- **Job:** joins an end of a drill's feed cylinder to its bracket. The same pin serves both ends.
- **Bracket:** two lugs, each 20 mm thick, 50 mm apart inside, bored 40 mm.
- **Cylinder eye:** 49 mm wide, bored 40.1 mm, in the middle between the lugs.
- **Retainer:** a 10 mm thick disc with a 17.5 mm hole closes one side, held by an M16 bolt 35 mm long.
- **Room:** beam tubes begin 55 mm from the pin's axis.
- **Load:** up to 44 kN across the pin, in either direction, at every hole drilled; the eye hardly turns.
- **Surroundings:** water, rock dust, vibration. It must come out with hand tools after years underground.
- **Number:** 160 a year.

In double shear, 44 kN is little for a 40 mm pin: about 21 MPa even at the plane where the thread hollows it. Bending governs. Half the load, 22 kN, on a lever of 23 mm gives 0.5 kN m, or 80 MPa at mid-length. Quenched and tempered 42CrMo4 bears that with a wide margin and resists bruising in the eye.

The pin is turned from bar in one piece. Its shank is 39.92 mm, so it slides into both lugs by hand, and 90 mm long, flush with their outer faces. A head of 56 mm diameter and 10 mm thickness stops it on one side, well clear of the tubes.

The other end has an M16 thread, 30 mm deep, for the retainer's bolt, which enters by 25. The drilled point ends before mid-length, so the most bent section stays solid. A 2 mm chamfer finds the holes, and zinc plating keeps the pin from rusting fast.

The part in build123d (millimetres):

```python
"""Feed pin."""

import functools
import math
from build123d import *

PLATE = 20
PITCH = {4: 0.7, 6: 1, 8: 1.25, 10: 1.5, 12: 1.75, 14: 2, 16: 2, 20: 2.5, 24: 3}  # ISO 261
LEAD = 1
PIN_D = 40
FEED_LUG_Y = 25
CRMO = "alloy steel 42CrMo4"
ZINC = "zinc steel"
X, Y, Z = Vector(1, 0, 0), Vector(0, 1, 0), Vector(0, 0, 1)
CUT = Mode.SUBTRACT


def closed(turns):
    """The face inside a row of turns, each one point or the three points of an arc, joined by straights."""
    edges = []
    for turn, following in zip(turns, turns[1:] + turns[:1]):
        if len(turn) == 3:
            edges.append(Edge.make_three_point_arc(*turn))
        if (turn[-1] - following[0]).length > 1e-6:
            edges.append(Edge.make_line(turn[-1], following[0]))
    face = Face(Wire(edges))
    return face if face.normal_at().Z > 0 else -face


def outline(corners):
    """A polygon; a corner's third number is its radius."""
    turns = []
    for before, (x, y, *r), after in zip(corners[-1:] + corners[:-1], corners, corners[1:] + corners[:1]):
        at = Vector(x, y)
        if not any(r):
            turns.append([at])
            continue
        u, v = ((Vector(*p[:2]) - at).normalized() for p in (before, after))
        half = math.acos(u.dot(v)) / 2
        leg = r[0] / math.tan(half)
        turns.append([at + u * leg, at + (u + v).normalized() * (r[0] / math.sin(half) - r[0]), at + v * leg])
    return closed(turns)


def turned(profile, at=Location(), mode=Mode.ADD):
    """Revolves corners (r, z) about Z; a third number is a chamfer."""
    corners = []
    for before, (r, z, *c), after in zip(profile[-1:] + profile[:-1], profile, profile[1:] + profile[:1]):
        here = Vector(r, z)
        corners += [tuple(here + (Vector(*p[:2]) - here).normalized() * c[0])[:2] for p in (before, after)] if c else [(r, z)]
    revolve(at * (Plane.XZ * outline(corners)), Axis.Z.located(at), mode=mode)


def tapped(d, depth, at, into, pitch=None):
    """A blind thread; its core hole runs three pitches deeper."""
    pitch = pitch or PITCH[d]
    core, bottom = (d - pitch) / 2, depth + 3 * pitch
    turned([(0, 0), (d / 2, 0), (d / 2, depth), (core, depth), (core, bottom), (0, bottom + 0.6 * core)], aimed(at, into), CUT)


def aimed(at, way, x=None):
    """The place whose Z points along way."""
    way = Vector(way)
    return Plane(at, x_dir=x or (Y if abs(way.X) > 0.9 else X if abs(way.X) < 1e-9 else Z.cross(way) if abs(way.Z) < 0.9 else Y), z_dir=way).location


PIECES = {}


def listed(make, name, entry):
    make = functools.cache(make)
    make.piece = name or make.__name__[5:].replace("_", " ").capitalize()
    PIECES[make.piece] = entry
    return make


def made(material, finish, **more):
    return lambda make: listed(make, None, {"folder": make.__name__[5:], "material": material, "finish": finish, **more})


def headed_pin(d, length):
    with BuildPart() as p:
        turned([(0, -length), (d / 2 - 0.04, -length, 2), (d / 2 - 0.04, 0), (d / 2 + 8, 0), (d / 2 + 8, 10, LEAD), (0, 10)])
        tapped(16, 30, (0, 0, -length), Z)
    return p.part


@made(CRMO, ZINC)
def make_feed_pin():
    return headed_pin(PIN_D, 2 * (FEED_LUG_Y + PLATE))


result = make_feed_pin()
```
